On top of a vacuum chamber a bellows lets the wafer's holder rise and fall. This part joins the bellows' lower end to the chamber's port. Heights are from the port's sealing plane.

Below is a standard CF40 flange: 70 mm across, copper gasket, six M6 bolts on a 58.7 mm circle. The bolts come from below and reach 12.3 mm above the plane.

The lift's base grips this part on a round seat, 48 mm in diameter, from 15 to 32 mm. With its clamp it leaves no room for nuts above the flange. It presses down with 270 N: 190 from the air, 80 from weight.

The bellows' end ring is 316L, 38 mm inside, 59 outside and 2 thick. Its underside belongs at 33 mm, and the joint must be leak-tight. A 12 mm shaft turns inside.

High vacuum, baked at up to 100 °C. 40 a year.

This is a CF40 flange with a neck, turned in one piece from hollow bar, so that only the bellows' joint has to be welded. I use 304: its knife edge bites into the copper gasket, and it welds to the 316L ring.

The six bolt holes are tapped M6, since base and clamp leave no room for nuts. The flange is 15 mm thick, so the bolts end 2.7 mm below its upper face and never touch the base.

The neck is 48 mm outside and runs from 15 to 33 mm. The base takes 17 mm of that, and the last millimetre keeps it off the bellows' ring. With a 38 mm bore the wall is 5 mm, enough to be gripped.

The bore equals the ring's, so the two edges meet flush and can be welded from the vacuum side, with no gap behind the seam. It leaves 13 mm round the shaft.

The model, in OpenSCAD:

```openscad
// Lower lift flange.

$fn = 96;

CF_D = 70;
CF_CIRCLE = 58.7;
CF_RECESS = 48.3;
CF_KNIFE = 41.9;
CF_BORE = 38;
LIFT_FLANGE_T = 15;
LIFT_NECK = 35;
LIFT_NECK_D = 48;
BELLOWS_RING_T = 2;
NECK_END = LIFT_NECK - BELLOWS_RING_T;
CHAMFER = 0.5;
eps = 0.01;

function knife_edge(inside) = [
    [inside / 2, 1.2],
    [CF_KNIFE / 2 - 0.2, 1.2],
    [CF_KNIFE / 2, 0.65],
    [CF_RECESS / 2, 1.8],
    [CF_RECESS / 2, 0]
];

// A CF40 flange with its knife edge; the face is z = 0 and looks down.
module cf_flange(thick, hole, inside = CF_BORE) {
    difference() {
        rotate_extrude()
            polygon(concat(knife_edge(inside), [
                [CF_D / 2 - CHAMFER, 0],
                [CF_D / 2, CHAMFER],
                [CF_D / 2, thick - CHAMFER],
                [CF_D / 2 - CHAMFER, thick],
                [inside / 2, thick]
            ]));
        for (k = [0 : 5])
            rotate([0, 0, k * 60])
                translate([CF_CIRCLE / 2, 0, -eps])
                    cylinder(d = hole, h = thick + 2 * eps);
    }
}

module neck() {
    root = LIFT_FLANGE_T - 1;  // sunk into the flange
    rotate_extrude()
        polygon([
            [CF_BORE / 2, root],
            [LIFT_NECK_D / 2, root],
            [LIFT_NECK_D / 2, NECK_END - CHAMFER],
            [LIFT_NECK_D / 2 - CHAMFER, NECK_END],
            [CF_BORE / 2, NECK_END]
        ]);
}

module lift_flange() {
    union() {
        cf_flange(LIFT_FLANGE_T, 6);
        neck();
    }
}

lift_flange();
```
